- Lifts the camera of a sewer crawler from 2° to 57°. One each, 150 yearly.
- Datum: rear pivot line; distances run forward and up.
- Rear: ears 95 apart inside, each on a 6 mm shoulder screw. Cranks inside them drive by a 6 mm dowel at 22.7 forward, 3.7 up, with an M4 screw at 31, 5.
- Front: 10 mm bushes, 340 forward.
- Inside runs a levelling link, reaching 52.2 up when the arm is down.
- Two gas springs push with 100 N each on lugs under the arm, at 60 forward, 37 up.
- Beneath, when down: a deck 60 wide at 33.5 up, sloping out to 86 wide at 5.5 up; ballast 120 wide, also to 5.5 up. On the deck, 202 to 230 forward, the springs' hood is 53 wide and reaches 44.5 up. Tyres stand 112 apart.
- Behind, at full lift: the tether's joint, upright, from 47 behind the datum; its hoop comes to 39.5 behind, at 44.5 up.
- A 22 mm grommet near the front, each side.
- Torque 37 N m; 0.9 kN at the front pivots. Wet, gritty.

The arm has to straddle the deck and roof over the link, so it is a channel, open below. I laser cut it from 2.5 mm 304 sheet and fold it with four 45° bends into a flat crown and sloping flanks. At 150 a year that needs no tooling.

The crown's underside is 52.5 mm above the pivots, 0.3 mm over the link at its highest. Between the ears the lower edge runs 9 mm above the pivot line, to pass over the ballast; only the ends reach down to the pivots. Outside it is 100 mm wide, which leaves 6 mm to each tyre for screw heads.

The sheet is set by the ears: half the torque on a dowel at 23 mm is 0.8 kN, which bears 53 MPa on 6 × 2.5 mm. Pivot and dowel holes are reamed after folding, so that both sides line up. Folding can shift the crown by 0.5 mm, more than the 0.3 mm it has over the link, so the reaming jig must seat on the crown's underside at both ends and hold the 52.5 mm within 0.1 mm. A reamer follows the hole it finds, so the laser leaves these holes out, and those of the M4 screws too, which have only 0.25 mm of play: all are drilled through the jig's bushes, with the crown's rear edge against a stop. The laser's flat pattern is unfolded from `for_laser` in the model below, which has neither these holes nor broken edges; `result` is the finished arm. The edges of the outline and of the openings are broken by 0.3 mm, as crews carry it by hand.

The model, in build123d:

```python
"""Arm."""

from functools import cache
from math import hypot, radians, tan
from build123d import *

X = Vector(1, 0, 0)
Y = Vector(0, 1, 0)
SIDES = (-1, 1)  # left, right
CLEAR = {1.6: 1.8, 2: 2.4, 2.5: 2.9, 3: 3.4, 4: 4.5, 5: 5.5, 6: 6.6}
ARM_L = 340
SHEET, ARM_Y, SHOULDER, CROWN, CROWN_Y, ARM_FRONT, ARM_REAR = 2.5, 50, 22, 55, 17, -353, -1
ARM_EDGE = 0.3  # the cut edges are broken on both faces
ARM_IN = ARM_Y - SHEET
CRANK_SCREW = (-31, 5)
CRANK_L = hypot(*CRANK_SCREW)
CRANK_PIN_R = 23
CRANK_PIN_D = 6
ARM_PILOT = 6
CRANK_PIN = tuple(v * CRANK_PIN_R / CRANK_L for v in CRANK_SCREW)
FLANGE = [(ARM_REAR, 18, 0), (10, 6, 8), (10, -10, 9), (-10, -10, 20), (-38, -1, 8), (-48, 9, 10), (-296, 9, 20), (-333, -11, 12), (ARM_FRONT, -11, 11)]
EYE, EYE_D = (-330, 23), 22  # openings of each flank: along the arm, and up the slope from the shoulder
FLANK_HOLES = [(*EYE, EYE_D, EYE_D), (-238, 22, 26, 26), (-294, 30, 3, 3), (-172, 12, 3, 3), (-45, 17, 9, 14), (-14, 17, 6, 14)]


def on(at, z, x=None):
    """The place with its origin at a point and its z along a direction."""
    return Location(Plane(origin=at, z_dir=z, x_dir=x))


def drill(points, out, d, depth, lead=0.0):
    """Holes that open toward out, with a 45 degree lead-in."""
    with Locations(*[on(p, out) for p in points]):
        Cylinder(d / 2, depth, align=(Align.CENTER, Align.CENTER, Align.MAX), mode=Mode.SUBTRACT)
        if lead:
            Cone(d / 2, d / 2 + lead, lead, align=(Align.CENTER, Align.CENTER, Align.MAX), mode=Mode.SUBTRACT)


def outline(corners):
    """A flat face from (x, y, corner radius)."""
    with BuildSketch() as shape:
        with BuildLine():
            Polyline(*[c[:2] for c in corners], close=True)
        make_face()
        for x, y, r in (c for c in corners if len(c) > 2 and c[2]):
            fillet(shape.vertices().sort_by_distance((x, y, 0))[0], r)
    return shape.sketch


def pad(shape, plane, start, end, mode=Mode.ADD):
    """Extrudes a flat shape between two levels of a plane."""
    extrude(plane.offset(start) * shape, end - start, dir=plane.z_dir, mode=mode)


SIDE_VIEW = Plane(origin=(0, 0, 0), x_dir=X, z_dir=-Y)  # draws (x, z); its levels are -y


def arm_flank(side, x=0, up=0):
    """A plane on the arm's sloping flank: x along the arm, z outward."""
    slope = Vector(0, -side, 1).normalized()
    return Plane(Vector(x, side * ARM_Y, SHOULDER) + slope * up, x_dir=X, z_dir=(0, side, 1))


ARM_REAMED = [(0, 0, ARM_PILOT), (*CRANK_PIN, CRANK_PIN_D + 0.05), (-ARM_L, 0, 10)]
ARM_HOLES = ARM_REAMED + [(*CRANK_SCREW, CLEAR[4])]


@cache
def make_arm(finished=True):
    """Folded channel with a flat crown and 45 degree flanks; the origin is its rear pivot, x runs rearward and z up.
    Unfinished, it has only what the laser cuts: the holes of ARM_HOLES are drilled in the jig, after folding."""
    shift = SHEET * tan(radians(22.5))
    outer = [(ARM_Y, -15), (ARM_Y, SHOULDER, 2 * SHEET), (CROWN_Y, CROWN, 2 * SHEET)]
    inner = [(ARM_IN, -15), (ARM_IN, SHOULDER - shift, SHEET), (CROWN_Y - shift, CROWN - SHEET, SHEET)]
    across = lambda half: half + [(-p[0], *p[1:]) for p in half[::-1]]
    with BuildPart() as part:
        pad(outline(across(outer) + across(inner)[::-1]), Plane.YZ, ARM_FRONT, 15)
        pad(outline([(ARM_FRONT, 60), (ARM_REAR, 60)] + FLANGE), SIDE_VIEW, -60, 60, Mode.INTERSECT)
        for s in SIDES:
            for x, up, length, height in FLANK_HOLES:
                with BuildSketch(arm_flank(s, x, up)):
                    Circle(length / 2) if length == height else RectangleRounded(length, height, 2.5)
                extrude(amount=-SHEET, mode=Mode.SUBTRACT)
        if finished:
            skins = part.faces().filter_by(lambda face: face.bounding_box().size.X > ARM_L)
            cut = (part.faces() - skins).edges()
            chamfer([edge for edge in skins.edges() if edge in cut], ARM_EDGE)
            for s in SIDES:
                for x, z, d in ARM_HOLES:
                    drill([(x, s * ARM_Y, z)], s * Y, d, SHEET)
    return part.part


for_laser = make_arm(finished=False)  # the flat pattern is unfolded from this
result = make_arm()
```
